Chains hang inside the door of a jewellery box, on wire hooks in two rails. Design the rail.

- It bridges the door frame's two uprights. Their flat rear faces run from 114 to 150 mm either side of the door's centreline and are 15 mm thick; the mirror's lining lies 4 mm lower between them.
- The box's side walls stand 138 mm either side of the centreline and must not be touched when the door shuts.
- Nine hooks of 2 mm wire, each with a straight shank to be glued in, stand out 9 mm from the rail. Neighbouring chains should not tangle.
- Shelf lips in the box come to 22.6 mm from the frame's rear face.
- Load: at most 6 N of chains on one rail.
- Screws must not show on the door's front. 40,000 rails a year.

Depth is the tight dimension. Of the 22.6 mm to the lips the hooks take 9 mm. A 9 mm rail then leaves 4.6 mm of clearance, and is still thick enough for hook holes 7 mm deep that do not break through.

The rail is an MDF strip, 266 x 32 mm, sawn, drilled in a jig and painted. Its ends stop 5 mm short of the side walls. Screw holes 124 mm either side of the centre land on the frame's uprights; they are 3.2 mm and countersunk to 6 mm, so no head stands up among the chains. A 20 mm screw goes 11 mm into the 15 mm frame and stays hidden.

The nine hook holes are 2.1 mm, at 26 mm pitch. They alternate 6 mm above and below the centreline, which puts neighbours 28.6 mm apart and at different heights, so that chains are easier to pick out. The long edges are eased 1 mm.

CAD program (FreeCAD, mm):

```python
"""Door hook rail."""

import FreeCAD as App
import Part
from FreeCAD import Vector

EDGE_R = 1  # eased edges of the boards
SCREW_HOLE = 3.2
SCREW_SINK = 6
STRIP_T, STRIP_L = 9, 266  # the rail's thickness and length
RAIL_H = 32
HOOKS, HOOK_PITCH, HOOK_STAGGER = 9, 26, 6
HOOK_IN = 7
HOOK_HOLE = 2.1
BATTEN_W = 18  # twice the screws' distance from the rail's ends
STRIP_X = (STRIP_L - BATTEN_W) / 2  # screw holes, either side of the centre
HOOK_AT = [((k - (HOOKS - 1) / 2) * HOOK_PITCH, HOOK_STAGGER * (-1) ** k) for k in range(HOOKS)]


def board(length, width, thickness):
    """A strip along x with eased edges, its upper face on z = 0."""
    box = Part.makeBox(length, width, thickness, Vector(-length / 2, -width / 2, -thickness))
    along_x = [e for e in box.Edges if abs(e.tangentAt(e.FirstParameter).x) > 0.99]
    return box.makeFillet(EDGE_R, along_x)


def hook_rail():
    holes = [Part.makeCylinder(HOOK_HOLE / 2, HOOK_IN, Vector(x, y, -HOOK_IN)) for x, y in HOOK_AT]
    return board(STRIP_L, RAIL_H, STRIP_T).cut(holes)


rail = hook_rail()
for x in (-STRIP_X, STRIP_X):
    hole = Part.makeCylinder(SCREW_HOLE / 2, STRIP_T + 2, Vector(x, 0, -STRIP_T - 1))
    # a 90 degree countersink is half as deep as it is wide
    sink = Part.makeCone(0, SCREW_SINK / 2, SCREW_SINK / 2, Vector(x, 0, -SCREW_SINK / 2))
    rail = rail.cut(hole).cut(sink)

result = rail
Part.show(result)
```
